This outer wall belongs to a palletizer's clamping head. Dimensions run from the middle of its lower edge. A lid lies at 270 mm height; cross walls meet its back at ±275 and ±464 mm. The head's floor, 15 mm thick, is welded under the middle 200 mm of the lower edge and ties this wall to the opposite one. Two guide housings, 79.8 mm in diameter, pass through at ±170, height 195, each with four M10 bolts on a 102 mm circle, and load it with 15.5 kN up or down. They also pass through 80 mm holes in an inner wall, 178 mm behind this one's back. A 65 mm cylinder passes at 0, height 55, with M10 bolts on a 72 mm square, and pulls outward with 14.8 kN. An M18 x 1 sensor sits at 130, height 65. Grease nipples behind it, at ±410, height 70, must be reached. Twelve a year.

The wall is a 940 x 270 x 12 mm plate of S235, long enough to cover the outer cross walls' ends. Laser cutting gives the outline and openings. It is not true enough for the guide housings, which have only 0.2 mm of play in their 80 mm holes, so these are milled in the loose plate. Two 9 mm holes near the lower corners hold it on the mill. Mandrels through the milled holes keep the walls in line during welding.

At 12 mm thick, a housing's 15.5 kN bears at 15,500 / (80 x 12) = 16 MPa. The M10 holes are tapped through, and each cylinder bolt carries 14.8 / 4 = 3.7 kN. The cylinder's hole is 68 mm, because its flange bolts locate it.

The nipples behind point down, their tips at height 65, and the head is open under them, so the grease gun goes on from below. A 110 x 170 mm window on each side, with 45 mm corners, shows them and lets a hand guide the gun's coupling.

The model, in CadQuery:

```python
"""Side wall, drawn in XY with its outer face on +z.

y is the height above the shop floor, called z in the names below; the middle of the lower edge lies at x = 0, y = 1650.
"""

import math
import cadquery as cq

SIDES = (-1, 1)
SENSOR_D = 18
FIXTURE_HOLE = 9  # for the screws that hold a plate on the mill
GIRDER = 120
GIRDER_Z = 2110
DECK_T = 15
DECK_TOP = GIRDER_Z - GIRDER / 2
RING_H = 55
RING_SEAT_T = 24
RING_TOP = DECK_TOP - DECK_T - RING_SEAT_T
RING_Z = RING_TOP - RING_H
HEAD_TOP = RING_Z - RING_SEAT_T
LID_T = 12
HEAD_BOTTOM = 1650
OUTER_T = 12
HEAD_H = HEAD_TOP - LID_T - HEAD_BOTTOM
HEAD_HALF_Y = 470
SIDE_RODS = (170, 1845)
HOUSING_D = 80
HOUSING_BOLT_R = 51
RAM_Z = 1705
RAM_D = 65
RAM_BOLTS = 72
RANGE_SENSOR = (130, 1715)


def head_fixture(half):
    return [(s * (half - 25), HEAD_BOTTOM + 20) for s in SIDES]


def head_wall(half, thickness, rods, windows):
    """A wall of the head's frame, with the holes of two rod housings and a cylinder; windows are (x, z, length, height)."""
    wall = cq.Workplane("XY", origin=(0, HEAD_BOTTOM + HEAD_H / 2, 0)).box(2 * half, HEAD_H, thickness)
    for x, z, length, height in windows:
        wall = wall.cut(
            cq.Workplane("XY")
            .pushPoints(sorted({(x, z), (-x, z)}))
            .box(length, height, thickness)
            .edges("|Z")
            .fillet(min(length, height) / 2 - 10)
        )
    return (
        wall.faces(">Z")
        .workplane(origin=(0, 0, 0))
        .pushPoints([(s * rods[0], rods[1]) for s in SIDES])
        .hole(HOUSING_D)
        .pushPoints([(0, RAM_Z)])
        .hole(RAM_D + 3)
        .pushPoints(head_fixture(half))
        .hole(FIXTURE_HOLE)
    )


def outer_wall(half, rods, windows):
    bolt_square = HOUSING_BOLT_R * math.sqrt(2)
    return (
        head_wall(half, OUTER_T, rods, windows)
        .faces(">Z")
        .workplane(origin=(0, 0, 0))
        .pushPoints([(s * rods[0], rods[1]) for s in SIDES])
        .rect(bolt_square, bolt_square, forConstruction=True)
        .vertices()
        .hole(10)
        .pushPoints([(0, RAM_Z)])
        .rect(RAM_BOLTS, RAM_BOLTS, forConstruction=True)
        .vertices()
        .hole(10)
        .pushPoints([RANGE_SENSOR])
        .hole(SENSOR_D)
    )


def make_side_wall():
    return outer_wall(HEAD_HALF_Y, SIDE_RODS, [(370, 1785, 110, 170)])


result = make_side_wall()
```
